This spindle joins a quadcopter's propeller to its gear and runs at up to 5,800 rpm with 7.3 mN m and 0.66 N of upward pull. Heights are from the gear's underside. The gear's bore is 2.0 mm and 3.35 mm long. Two oil-filled bronze bushes, also bored 2.0 mm, lie at 3.5 to 5.5 mm and 18.8 to 20.8 mm. Just above them a push-on washer with a 1.9 mm hole must hold. The propeller's hub has a closed bore of 2.02 mm that starts at 21 mm, with a mouth 4.1 mm wide and 0.5 mm deep to clear the washer, and ends at 32.5 mm; a 1 mm screw crosses it at 30.5 mm, and from about 29 mm up the bore has a flat 0.62 mm off the axis, square to the screw. Owners change propellers at home, and 400,000 spindles are needed a year.

The upward pull wants a shoulder below the gear, and at 400,000 a year a head formed on wire is cheaper than turning one from thicker bar. The head is 3.4 mm across and 0.8 mm thick, so the pull doesn't depend on the press fit.

A knurl, 2.1 mm over, grips the gear. Above it the shaft is ground to 1.96 mm, which leaves 0.04 mm in the bushes. Over their 17.3 mm span, that play lets a blade tip 73 mm out move by about 0.17 mm up or down. The surface slides at π x 1.96 x 5,800 / 60 = 595 mm/s, so I use 420 stainless, which can be hardened.

A 1.05 mm cross hole takes the propeller's screw. The flat, 0.6 mm off the axis, turns the hub until the holes meet, so the owner needn't search for them. Torsion in the full section is only 16 x 7.3 / (π x 1.96³) = 5 MPa, so even ten times that beside the cross hole would do no harm.

The part in CadQuery (millimetres):

```python
"""Rotor shaft. Knurled where the gear sits; hardened and ground above it. The flat at its end turns the propeller to the cross hole. The gear's underside is at z = 63.7."""

import cadquery as cq

HUB_SCREW = (1, 6)
GEAR_Z = 63.7
GEAR_HUB_Z = 67.05
SHAFT_D, SHAFT_PLAY, SHAFT_TOP, SHAFT_HEAD = 2, 0.04, 96.2, (3.4, 0.8)
FLAT_Y = 0.6
FLAT_Z = 92.4
KNURL = 0.05
HUB_SCREW_Z = 94.2

head, head_h = SHAFT_HEAD
knurl, journal = SHAFT_D / 2 + KNURL, (SHAFT_D - SHAFT_PLAY) / 2
shaft = (
    cq.Workplane("XZ")
    .polyline([
        (0, GEAR_Z - head_h), (head / 2 - 0.2, GEAR_Z - head_h), (head / 2, GEAR_Z - head_h + 0.2), (head / 2, GEAR_Z), (knurl, GEAR_Z), (knurl, GEAR_HUB_Z - 0.4),
        (journal, GEAR_HUB_Z - 0.2), (journal, SHAFT_TOP - 0.25), (journal - 0.25, SHAFT_TOP), (0, SHAFT_TOP),
    ])
    .close()
    .revolve(360, (0, 0), (0, 1))
)
cross_hole = cq.Workplane("XZ", origin=(0, 0, HUB_SCREW_Z)).circle(HUB_SCREW[0] / 2 + 0.025).extrude(2, both=True)
flat = cq.Workplane("XY", origin=(0, FLAT_Y + 0.5, FLAT_Z)).rect(3, 1).extrude(SHAFT_TOP + 1 - FLAT_Z)

result = shaft.cut(cross_hole).cut(flat)
```
